To tension and track a conveyor belt, the rear bearing of its tail roller must slide along a side rail, 10 mm inward and 20 mm outward, and then be locked. From the roller's axis, the rail's flat face has two slots, 8.2 mm wide with 4.5 mm lips, centred 20.5 mm below and 19.5 mm above, and a cover sheet lies 39.5 mm above; from that face, the axle ends at 1 mm, the 42 x 12 mm bearing (inner ring 27 mm outside) fills 3 to 15 mm, and an M8 take-up screw runs parallel to the rail at 7.5 mm, 29.5 mm above the axis, its tip 17 mm from the axis at the start. The belt loads this end with an estimated 1.85 kN, and the yearly need is 200.

This block is a bearing housing, a slide and a nut in one. It is milled from 6061-T6 on two sides, 80 x 75 x 18 mm over the tongue.

On the rail side, a tongue 8 mm wide and 3 mm high runs in the upper slot. The screw pulls 29.5 mm above the axis, and the 80 mm long tongue keeps the block from tilting. Two M8 bolts, 60 mm apart, lock it in the lower slot.

On the other side is the 42 mm seat, 12.3 mm deep. The outer ring can slide in it, with 0.3 mm behind, and so takes up the frame's tolerance. The load presses it with only 1850 / (42 x 12) = 3.7 MPa. A 30 mm bore behind clears the turning inner ring.

The take-up thread is 20 mm long, at the end where the screw enters. Beyond it the hole widens to 9 mm, so the screw runs free as the block is drawn out. It leaves 4 mm of metal above the seat.

The part in CadQuery (millimetres):

```python
"""Rear take-up block. The take-up screw's thread is at +x; beyond it the screw runs free."""

import cadquery as cq

CLEAR = {3: 3.4, 4: 4.5, 5: 5.5, 6: 6.6, 8: 9, 10: 11}
LEAD_IN = 0.5  # chamfer at the mouth of a seat
GRID = 40
DECK_Z = 850
LOW_SLOT_Z, TOP_SLOT_Z, RAIL_Z = DECK_Z + GRID / 2, DECK_Z + 1.5 * GRID, DECK_Z + 2 * GRID
ROLLER_BEARING = (20, 27, 42, 12)
ROLLER_D = 82
BED_T = 1.5
ROLLER_Z = RAIL_Z + BED_T - ROLLER_D / 2
END_PLAY = 0.3  # behind each roller bearing
ROLLER_BLOCK, ROLLER_BLOCK_SCREWS, BLOCK_TONGUE = (80, 75, 15), 60, (8, 3)  # the tongue runs in the side rail's upper slot
ROLLER_SEAT, ROLLER_BLOCK_BORE = ROLLER_BEARING[2], ROLLER_BEARING[1] + 3  # H7: the standing outer rings slide, and so take up the frame's tolerance
TAKE_UP_Z = 920
TAKE_UP_TAP = 20
BOTH = (-1, 1)  # left and right

BLOCK_BOLTS = [(k * ROLLER_BLOCK_SCREWS / 2, LOW_SLOT_Z - ROLLER_Z) for k in BOTH]


def make_roller_block():
    """The roller's axis is z, the side rail's face z = 0."""
    w, h, t = ROLLER_BLOCK
    tongue = (
        cq.Workplane("XY", origin=(0, TOP_SLOT_Z - ROLLER_Z, -BLOCK_TONGUE[1]))
        .box(w, BLOCK_TONGUE[0], BLOCK_TONGUE[1], centered=(True, True, False))
    )
    return (
        cq.Workplane("XY", origin=(0, RAIL_Z - 0.5 - ROLLER_Z - h / 2, 0))
        .box(w, h, t, centered=(True, True, False))
        .edges("|Z")
        .fillet(3)
        .faces(">Z")
        .workplane(origin=(0, 0, 0))
        .cboreHole(ROLLER_BLOCK_BORE, ROLLER_SEAT, ROLLER_BEARING[3] + END_PLAY)  # seat of a 6004
        .faces(">Z")
        .edges("%CIRCLE")
        .edges(cq.selectors.RadiusNthSelector(-1))
        .chamfer(LEAD_IN)
        .faces(">Z")
        .workplane(origin=(0, 0, 0))
        .pushPoints(BLOCK_BOLTS)
        .hole(CLEAR[8])
        .union(tongue)
    )


w, _, t = ROLLER_BLOCK
take_up_start = (-w / 2, TAKE_UP_Z - ROLLER_Z, t / 2)
thread = cq.Workplane("YZ", origin=take_up_start).circle(8 / 2).extrude(w)
free_run = (
    cq.Workplane("XY", origin=take_up_start)
    .polyline([
        (0, 0),
        (0, CLEAR[8] / 2),
        (w - TAKE_UP_TAP, CLEAR[8] / 2),
        (w - TAKE_UP_TAP + 0.3 * CLEAR[8], 0),
    ])
    .close()
    .revolve(360, (0, 0, 0), (1, 0, 0))
)

result = make_roller_block().cut(thread).cut(free_run)
```
